A servo tilts the fork of a small indoor robot, and this part carries the fork on the servo's two discs. Datum: the servo axis, x along it, −y forward.

- The discs are 30 mm across, with outer faces at x ±30.5. Each has four M2.5 threads on a 21 mm circle, at 45, 100, 225 and 280 degrees up from forward. Only the disc at −x drives; the other turns freely and can slide 1 mm inward for fitting.
- The servo case between them reaches 15 mm forward, up and down. It stands still while the part swings from 2.5 degrees below level to upright. Its three leads run up its front, near the middle, and reach about 24 mm from the axis.
- The fork's flat back lies at y −34. It has M3 holes on a 17 mm square, a 12 mm hole in the middle, and four more holes on 39 x 20 mm.
- The surrounding slot is 75 mm wide.

Normal load is 0.5 kg, 143 mm ahead of the axis. Someone may press 17 N on a tip, 240 mm ahead and 37 mm to either side. Ten are needed each year.

A U of 3 mm 5052 spans both discs, so the free disc carries its share of the weight. It is 61 mm inside, 27 mm high, with legs rounded about the axis. The corners are bevelled with two 45 degree bends each. With screw heads it stays inside the 75 mm slot.

Play at the disc screws would be magnified over twenty times at the tips. The disc holes are therefore a close 2.6 mm, drilled in a jig after bending, because bending error would otherwise misplace them. The M2.5 x 6 disc screws hold in 3 mm of thread. The four outer fork holes start only 0.3 mm from the bends, so they too are drilled after bending, to stay round.

The fork screws are M3 x 12, because 10 mm would end flush with their lock nuts. Their ends reach to 25 mm from the axis. The case's corners reach about 20 mm from it, so 5 mm stays free there, but only 1 mm at the leads. The wiring's designer is therefore asked to have the leads taped flat to the case: they are 1.4 mm thick, so they then stay within 22 mm of the axis, and 3 mm is free.

The weak place is the web, which twists because one leg drives. With 17 N on a tip, the section at the outer holes would see up to 4,100 / 28.3 = 145 MPa in shear if the sheet were 2 mm, about a third over its yield of roughly 110. The sheet is therefore 3 mm, bent to a 3 mm inside radius: 4,100 / 63.6 = 64 MPa, without counting the help of the fork plate ahead of it.

CAD program (build123d, mm):

```python
"""Fork bracket."""

from math import cos, radians, sin
from build123d import *

M3_CLEAR = 3.4
M25_CLEAR = 2.9
M25_CLOSE = 2.6
HORN_X = (26.5, 30.5)
HORN_PCD = 21
HORN_HOLES = [(-HORN_PCD / 2 * cos(radians(a)), HORN_PCD / 2 * sin(radians(a))) for a in (45, 100, 225, 280)]
BRACKET_T, BRACKET_R, BRACKET_H, BRACKET_REACH, BRACKET_CORNER, BRACKET_EYE = 3, 3, 27, 34, 8, 8  # in 2 mm sheet the web would yield in torsion
FORK_EYE = 12
FORK_SCREWS = [(x, z) for x in (-8.5, 8.5) for z in (-8.5, 8.5)]
FORK_SPARE = [(x, z) for x in (-19.5, 19.5) for z in (-10, 10)]


def across(x):
    """A plane square to x, with y and z as its own axes."""
    return Plane.YZ.offset(x)


def facing(y):
    """A plane square to y that looks forward, with x and z as its own axes."""
    return Plane.XZ.offset(-y)


def bent(inside, radius, thickness):
    """The section of a bent strip, from the corners of its inner face; it grows to the right of their way."""
    with BuildSketch() as section:
        with BuildLine():
            FilletPolyline(*inside, radius=radius)
            offset(amount=thickness, side=Side.RIGHT)
        make_face()
    return section.sketch


x, y = HORN_X[1], BRACKET_REACH - BRACKET_T
section = bent([(-x, BRACKET_H / 2), (-x, BRACKET_CORNER - y), (BRACKET_CORNER - x, -y), (x - BRACKET_CORNER, -y), (x, BRACKET_CORNER - y), (x, BRACKET_H / 2)], BRACKET_R, BRACKET_T)
with BuildPart() as bracket:
    extrude(section, amount=BRACKET_H / 2, both=True)
    with BuildSketch(across(0)):
        Circle(BRACKET_H / 2)
        Rectangle(2 * BRACKET_REACH, BRACKET_H, align=(Align.MAX, Align.CENTER))
        Circle(BRACKET_EYE / 2, mode=Mode.SUBTRACT)
        with Locations(*HORN_HOLES):
            Circle(M25_CLOSE / 2, mode=Mode.SUBTRACT)  # close holes centre and clock it on the discs
    extrude(amount=2 * x, both=True, mode=Mode.INTERSECT)
    with Locations(facing(-BRACKET_REACH)):
        Hole(FORK_EYE / 2, BRACKET_T)
        with Locations(*FORK_SCREWS):
            Hole(M3_CLEAR / 2, BRACKET_T)
        with Locations(*FORK_SPARE):
            Hole(M25_CLEAR / 2, BRACKET_T)

result = bracket.part
```
